Four of these per cart, 240 a year, locate a lift-off frame on a model cart's box.

- Datum: the seam between frame and box, at their outer faces.
- Above: the frame's side board, 38 high up its slope, leaning outward at 16°. The stake is fixed to it for good. Panel pins 1 × 12 come through the 6 mm board, square to it, 16 and 26 up the slope.
- Below: a vertical wall and bar, flush with the datum, down to 53.
- A wire loop on the wall, 10 below the seam, is 9.5 clear in width and 9.5 in depth from the wall, with inner corners of 2.25 radius.
- The frame lifts straight up and is lowered back by hand, with all four stakes finding their loops together.
- A wheel's inner face is 15.5 from the wall, and its top 3.5 below the seam.
- Load: 20 N outward at the loop. Painted, indoors.

The frame board leans but the lift is vertical, so the stake is cranked: its head follows the board at 16° and its leg drops upright. It is routed from beech in profile, 7 wide and 8 deep, with the grain along its length.

In the loop, that section leaves 0.6 lengthwise and 0.5 outward before its corners meet the bends. The leg stands 0.8 off the wall, so paint does not rub when the frame is lifted, and 6.7 from the wheel. It reaches 56 below the seam, so its full section stays in the loop for about 42 mm of lift.

The foot is pointed on all four sides at 30°, down to 3 × 4 mm, to find the loop. The head's top is bevelled.

Bending is slight: 20 N × 13 mm / (7 × 8²/6) = 3.5 MPa. The 0.8 mm pin pilots go 6 deep into the 8 mm head, so the points stay hidden.

CAD program (OpenSCAD, mm):

```openscad
// Stake. Origin on the seam, at the outer faces; x points outward and y up.

$fn = 96;

board = 6;
flare = 16;
stake_width = 7;
stake_depth = 8;
// up the upper side; below the seam; length of the top's bevel
stake_reach = 37;
stake_drop = 56;
stake_bevel = 6;
// the foot is pointed on all four sides, to find its staple
stake_lead = 2;
lead_angle = 30;
stake_play = 0.8;  // to lower side and shaft, so that the top boards lift off
nail_pilot = 0.8;
// panel pins, from inside into each stake
pin_length = 12;
pin_zs = [16, 26];
tan_flare = tan(flare);
stake_back = stake_play + stake_depth;
lead_length = stake_lead / tan(lead_angle);
leg_end = lead_length - stake_drop;
eps = 0.01;

// A blind hole along -z, ending in the drill's point.
module drilled(d, depth) {
    rotate_extrude()
        polygon([[0, eps], [0, -depth - 0.3 * d], [d / 2, -depth], [d / 2, eps]]);
}

// A point given across and along the upper side.
function flared(x, y) = [x * cos(flare) + y * sin(flare), y * cos(flare) - x * sin(flare)];

// Cranked: its head follows the upper side, and its leg drops upright past the lower side.
module stake_outline() {
    peak = flared(0, stake_reach);
    shoulder = flared(stake_depth, stake_reach - stake_bevel);
    knee_z = shoulder[1] - (shoulder[0] - stake_back) / tan_flare;
    polygon([
        [stake_play, leg_end],
        [stake_back, leg_end],
        [stake_back, knee_z],
        shoulder,
        peak,
        [stake_play, stake_play / tan_flare]
    ]);
}

module foot() {
    tip_scale = [1 - 2 * stake_lead / stake_depth, 1 - 2 * stake_lead / stake_width];
    translate([stake_play + stake_depth / 2, leg_end, 0])
        rotate([90, 0, 0])
            hull() {
                linear_extrude(height = lead_length, scale = tip_scale)
                    square([stake_depth, stake_width], center = true);
                // reaches into the leg
                translate([0, 0, -eps])
                    linear_extrude(height = eps)
                        square([stake_depth, stake_width], center = true);
            }
}

difference() {
    union() {
        linear_extrude(height = stake_width, center = true)
            stake_outline();
        foot();
    }

    for (z = pin_zs)
        rotate([0, 0, -flare])
            translate([0, z, 0])
                rotate([0, -90, 0])
                    drilled(nail_pilot, pin_length - board);
}
```
